Design the top and back of an instrument pillar, which also carries the therapist's shelf and lets warm air out high up at the back.

Datum is the centre of the pillar's half-round front, at the top face. The outer skin's inside has a 68 mm radius there and then runs straight back, 68 mm outboard. The open side is 70 mm inboard. In side view the skin's edge is level to 395 mm behind the datum, rounds down at 150 mm radius, and then follows a 2,700 mm arc to the floor, 756 mm down.

On the top face:
- shelf pivot, 64 mm across, at the datum: three M8 screws on a 22 mm radius, the first 132° from outboard towards the rear, and a 14 mm cable way. An 8 mm plate backs it from below.
- USB socket for a 22.3 mm hole, 110 mm behind.
- 14 mm cable grommet, 110 mm behind and 36 mm outboard.

Yearly need: 30.

Top, shoulder and back follow one continuous curve, so one strip can make all three. I cut it from 3 mm 5052 sheet with its holes and vents in the flat, then roll it. That avoids a joint across the shoulder, and 5052 takes the 150 mm radius easily.

The front end is cut to the half-round of 68 mm radius, and the strip is 138 mm wide behind it, so it fits inside the skin and can be welded there.

The shelf's screws pass up through 9 mm holes. The 8 mm plate below spreads their pull, which is why the strip itself can stay at 3 mm.

Fourteen slots of 80 × 5 mm sit in the upper part of the back, about 12 mm apart. Warm air leaves there, and the narrow slots keep fingers out.

CAD program (build123d, mm):

```python
"""Right rim. The brief's datum lies at (595, -290, 982); x points outboard, y to the rear, z up."""

import math
from collections import namedtuple
from functools import cache
from build123d import *

X = Vector(1, 0, 0)
Z = Vector(0, 0, 1)
Fold = namedtuple("Fold", "t start heading legs plane", defaults=[Plane.XY])


def sin(angle):
    return math.sin(math.radians(angle))


def cos(angle):
    return math.cos(math.radians(angle))


def asin(value):
    return math.degrees(math.asin(value))


def polar(radius, angle, centre=(0, 0)):
    return centre[0] + radius * cos(angle), centre[1] + radius * sin(angle)


def circle(radius, count, first=0):
    return [polar(radius, first + k * 360 / count) for k in range(count)]


def face_z(z, points, way=1):
    return [Plane((x, y, z), z_dir=way * Z).location for x, y in points]


def within(frames, places):
    return [frame * place for frame in frames for place in places]


CLEAR = {3: 3.4, 4: 4.5, 5: 5.5, 6: 6.6, 8: 9, 10: 11, 12: 13.5}
EDGE_BREAK, OPEN_CUT = 0.3, 100  # edges that a hand meets; in sheet, outlines and cut-outs longer than this, as screws and fittings cover the rest
FRAME_OUT = 515
TORQUE_T = 10
PILLAR_IN, PILLAR_W, PILLAR_Z = FRAME_OUT + TORQUE_T, 140, (226, 982)
PILLAR_NOSE, PILLAR_REAR, PILLAR_SHOULDER, PILLAR_BACK = -290, 255, 150, 2700
SHELL_T = 2
RIM_T = 3
PILLAR_X = PILLAR_IN + PILLAR_W / 2
BACK_CENTRE = (PILLAR_REAR - PILLAR_BACK, PILLAR_Z[1] - PILLAR_SHOULDER)
BACK_ANGLE = asin((BACK_CENTRE[1] - PILLAR_Z[0]) / PILLAR_BACK)
PILLAR_HEEL = polar(PILLAR_BACK, -BACK_ANGLE, BACK_CENTRE)
PILLAR_RIM = Fold(RIM_T, PILLAR_HEEL, 90 - BACK_ANGLE, [(BACK_ANGLE, PILLAR_BACK), (90, PILLAR_SHOULDER), PILLAR_REAR - PILLAR_SHOULDER - PILLAR_NOSE + PILLAR_W / 2], Plane.YZ)
VENTS = 14
VENT_W = 5
VENT_L = 80
PANEL_HOLE = 22.3  # IEC 60947-5-1
SHELF_TURN = 42
SHELF_Z = 992
PIVOT_BORE = 14
PIVOT_SCREWS = circle(22, 3, 90)
USB_SOCKET = (PILLAR_X, -180)
CHARGER_HOLE = (PILLAR_X + 36, -180)
SHELF = Pos(PILLAR_X, PILLAR_NOSE, SHELF_Z) * Rot(0, 0, SHELF_TURN)
SMALL_BUSH = 14


def stations(fold):
    """Place and heading at the start of each leg, and at the end."""
    at, heading = fold.start, fold.heading
    found = [(at, heading)]
    for leg in fold.legs:
        if isinstance(leg, tuple):
            at = polar(leg[1], heading + leg[0] - 90, polar(leg[1], heading + 90, at))
            heading += leg[0]
        else:
            at = polar(leg, heading, at)
        found.append((at, heading))
    return found


def section(fold, outer=0, inner=None):
    """The sketch of a fold; outer and inner give a layer beside it, measured from its outside face."""
    inner = fold.t if inner is None else inner
    marks = stations(fold)
    with BuildSketch(fold.plane) as sketch:
        with BuildLine():
            for depth in (outer, inner):
                for leg, (a, ha), (b, hb) in zip(fold.legs, marks, marks[1:]):
                    ends = polar(depth, ha + 90, a), polar(depth, hb + 90, b)
                    if isinstance(leg, tuple):
                        ThreePointArc(ends[0], polar(leg[1] - depth, (ha + hb) / 2 - 90, polar(leg[1], ha + 90, a)), ends[1])
                    else:
                        Line(*ends)
            for at, heading in (marks[0], marks[-1]):
                Line(polar(outer, heading + 90, at), polar(inner, heading + 90, at))
        make_face()
    return sketch.sketch


def sweep_fold(fold, low, high, mode=Mode.ADD, **layer):
    way = fold.plane.z_dir
    extrude(section(fold, **layer).moved(Location(way * low)), high - low, dir=way, mode=mode)


@cache
def round_body(*profile):
    """A solid about z from (diameter, z) corners."""
    with BuildPart() as body:
        with BuildSketch(Plane.XZ):
            with BuildLine():
                Polyline(*[(d / 2, z) for d, z in profile], close=True)
            make_face()
        revolve(axis=Axis.Z)
    return body.part


def cut(places, *profile):
    tool = round_body((0, 0), *profile)
    with Locations(*places):
        add(tool, mode=Mode.SUBTRACT)


def holes(places, d, depth):
    cut(places, (d, 0), (d, -depth), (0, -depth))


def cut_edges(part, t):
    """Where the two sides of a sheet of that thickness meet its outline and its cut-outs."""
    sides = [f for f in part.faces() if 2 * f.area > t * sum(e.length for e in f.edges())]
    edges = [e for f in sides for wire in f.wires() if wire.length > OPEN_CUT for e in wire.edges()]
    return [e for e in edges if edges.count(e) == 1]


def pillar_plan():
    """What rim and floor cover, seen from above."""
    with BuildSketch() as plan:
        with Locations((PILLAR_X, PILLAR_NOSE)):
            Circle(PILLAR_W / 2 - SHELL_T)
        with Locations((PILLAR_IN, PILLAR_NOSE)):
            Rectangle(PILLAR_W - SHELL_T, PILLAR_REAR - PILLAR_NOSE + 1, align=Align.MIN)
    return plan.sketch


def pillar_rim():
    with BuildPart() as rim:
        sweep_fold(PILLAR_RIM, PILLAR_IN, PILLAR_IN + PILLAR_W)
        extrude(pillar_plan(), PILLAR_Z[1] + 1, mode=Mode.INTERSECT)
        vents = [Plane((PILLAR_X, *polar(PILLAR_BACK, a, BACK_CENTRE)), x_dir=X, z_dir=(0, *polar(1, a))) for a in [-2 - k / 4 for k in range(VENTS)]]
        with BuildSketch(*vents):
            SlotOverall(VENT_L, VENT_W)
        extrude(amount=RIM_T + 1, both=True, mode=Mode.SUBTRACT)
    return rim.part


def shelf_holes(frame, z, depth):
    holes(within([frame], face_z(z, PIVOT_SCREWS)), CLEAR[8], depth)
    holes(within([frame], face_z(z, [(0, 0)])), PIVOT_BORE, depth)


with BuildPart() as rim:
    add(pillar_rim())
    shelf_holes(SHELF, PILLAR_Z[1] - SHELF_Z, RIM_T)
    holes(face_z(PILLAR_Z[1], [USB_SOCKET]), PANEL_HOLE, RIM_T)
    holes(face_z(PILLAR_Z[1], [CHARGER_HOLE]), SMALL_BUSH, RIM_T)
    chamfer(cut_edges(rim, RIM_T), EDGE_BREAK)

result = rim.part
```
